Please design the earth terminal bar for a 42-circuit panel. It must hold 42 earth wires of 14 to 4 AWG; the largest is 5.9 mm across, with 21 mm² of copper. At most ten of them are larger than 12 AWG. One terminal may take a single wire, or two of 14 or 12 AWG.

The bar lies on the panel's bare steel back. Take as datum the point halfway between its two 10-32 fixing screws, which are at y = ±95 and come from the front. The wires come from the side, and are clamped from the front by bought 1/4-28 set screws, 9.5 mm long, each with a dog point 5 mm wide and 2.5 mm long.

It carries no current in normal use, but must pass fault current to the back until the supply trips. The rooms are dry. We need 4,000 a year.

Ten large wires take ten ways, and 32 small ones in pairs take sixteen. That makes 26, and the bar has 27. With two places for the fixing screws there are 29 on one pitch of 9.5 mm, and the bar is 279 mm long.

It is sawn from drawn aluminium bar, 10 x 16 mm, then drilled and tapped, so no tool has to be paid for. Tin keeps the oxide of bare aluminium out of the contacts.

Each wire hole is 6.5 mm, for the 5.9 mm wire. Above it remain 6.25 mm of thread, nearly seven turns. The screw hole is drilled 0.25 mm deeper than the wire's bed, so the dog point can press even the smallest wire down onto it.

The weakest section runs through a terminal: 160 - 65 - 40 - 1 = 54 mm². In aluminium that still conducts more than the 21 mm² of a 4 AWG copper wire.

The part in CadQuery (millimetres):

```python
"""Ground bar."""

import cadquery as cq

QUARTER_28 = (6.35, 0.907)
NO_10_CLEAR = 5.4
TAP_DRILL = {QUARTER_28: 5.5}
TERMINAL_PITCH, TERMINAL_W = 9.5, 10
WIRE_HOLE, WIRE_DOWN = 6.5, 9.5  # stranded 4 AWG is 5.9 across
TERMINAL_TAPPED, TERMINAL_DRILLED, PROFILE_R = 11.6, 13, 0.8  # the screw's point runs down to the wire's bed
GROUND_PLACES, GROUND_FIXINGS = 29, (4, 24)  # two places take its fixing screws; each of the 27 ways takes one wire, or two of 14 or 12 AWG
GROUND_H = 16
GROUND_END = 6.5
GROUND_Y = [(k - (GROUND_PLACES - 1) / 2) * TERMINAL_PITCH for k in range(GROUND_PLACES)]
GROUND_L = 2 * (GROUND_Y[-1] + GROUND_END)
GROUND_SCREWS = [(0, GROUND_Y[k]) for k in GROUND_FIXINGS]
GROUND_TERMINALS = [(0, y) for k, y in enumerate(GROUND_Y) if k not in GROUND_FIXINGS]


def holes(places, d, deep):
    """Plain holes, down from these places on the bar's top."""
    return cq.Workplane("XY", origin=(0, 0, GROUND_H)).pushPoints(places).circle(d / 2).extrude(-deep)


def terminals(body, places):
    """Wire holes across a bar, each under a hole tapped 1/4-28 whose flat floor lies just under the wire's bed."""
    wires = (
        cq.Workplane("YZ")
        .pushPoints([(y, GROUND_H - WIRE_DOWN) for x, y in places])
        .circle(WIRE_HOLE / 2)
        .extrude(TERMINAL_W / 2, both=True)
    )
    return (
        body.cut(wires)
        .cut(holes(places, TAP_DRILL[QUARTER_28], TERMINAL_DRILLED))
        .cut(holes(places, QUARTER_28[0], TERMINAL_TAPPED))
    )


bar = (
    cq.Workplane("XY")
    .box(TERMINAL_W, GROUND_L, GROUND_H, centered=(True, True, False))
    .edges("|Y")
    .fillet(PROFILE_R)
)
bar = terminals(bar, GROUND_TERMINALS)
bar = bar.cut(holes(GROUND_SCREWS, NO_10_CLEAR, GROUND_H))

result = bar
```
